Each side of a scrubber robot's flat front panel has a status light: a row of cyan LEDs behind a slot, which this part covers from outside and turns into an even glow. Measured from a point on the panel's slanting edge line, the slot runs from 10 to 74 mm along the edge and is 3 mm wide, with its middle 6 mm in from the line; the panel itself begins 0.4 mm in and runs on to 109 mm, and a charging contact takes the space from 18 mm inward. The light is seen in lit halls and wiped with wet cloths, and 2,400 are needed a year, half for each side.

To spread the light I use opal acrylic, 2 mm thick, cut by laser. It lies flat on the panel and is bonded all round the slot, which also keeps wash water out.

The piece is 88 mm long at the panel's edge and 10.5 mm wide. It starts 0.5 mm in from the edge line, just inside the panel. Round the slot it leaves a bonding land of at least 3.5 mm along the sides and nearly 7 mm at the ends. Its inner edge, 11 mm in, stays at least 7 mm clear of the charging contact.

Both ends slant. Because the piece is flat and its two faces are alike, it can be turned over for the other side of the machine, so one cutting file serves both.

CAD program (OpenSCAD, mm):

```openscad
// Short lens.

$fn = 96;

LENS_T = 2;
SHORT_SHAPE = [[0, -0.5], [88, -0.5], [80, -11], [1, -11]];

linear_extrude(LENS_T)
    polygon(SHORT_SHAPE);
```
